Four posts hold two plates of a robot's base exactly 155 mm apart. Please design the post; we need 8,000 a year.

Below is an 8 mm steel plate with a 6.6 mm hole, above a 6 mm aluminium plate with a 7 mm hole. An M6 screw comes through each, on the post's axis, and reaches 12 mm past the lower plate and 10 mm past the upper one. Each screw is tightened to about 6 kN, and the aluminium must not be crushed; count on 190 MPa for its yield.

In service a post carries up to 400 N along its axis and 50 N sideways. It stands indoors, inside a housing that may get damp when the floor is mopped.

The clamped aluminium sets the least diameter, not the service load. A 16 mm bar with 0.5 mm chamfers leaves a 15 mm seat round the 7 mm hole. That is 138 mm², or 43 MPa at 6 kN. A 10 mm bar would leave 25 mm² and press with about 240 MPa, beyond the plate's yield.

Sideways, 50 N over 155 mm held at both ends gives 3.9 N m and about 10 MPa.

A plain round bar with a thread in each end suits a bar-fed lathe, and free-cutting steel keeps the tapping quick at 8,000 a year. Both ends are drilled 20 mm and threaded M6 for 16 mm, deeper than either screw reaches. The ends are alike, so a post can't go in upside down. Zinc plating protects it from damp.

CAD program (build123d, mm):

```python
"""Pillar."""

from build123d import *

Z = Vector(0, 0, 1)
ON_FACE = (Align.CENTER, Align.CENTER, Align.MIN)
PILLAR_D = 16
PILLAR_L = 155
END_THREAD, END_DRILL = 16, 20  # M6 in the ends of pillars


def facing(at, way):
    """A place whose z points that way."""
    return Plane(at, z_dir=way).location


END_CHAMFER = 0.5
d = PILLAR_D
length = PILLAR_L

with BuildPart() as rod:
    Cylinder(d / 2, length, align=ON_FACE)
    chamfer(rod.edges().filter_by(GeomType.CIRCLE), END_CHAMFER)
    with Locations(Plane.XY.offset(length), facing((0, 0, 0), -Z)):
        Hole(6 / 2, END_THREAD)
        Hole(5 / 2, END_DRILL)

result = rod.part
```
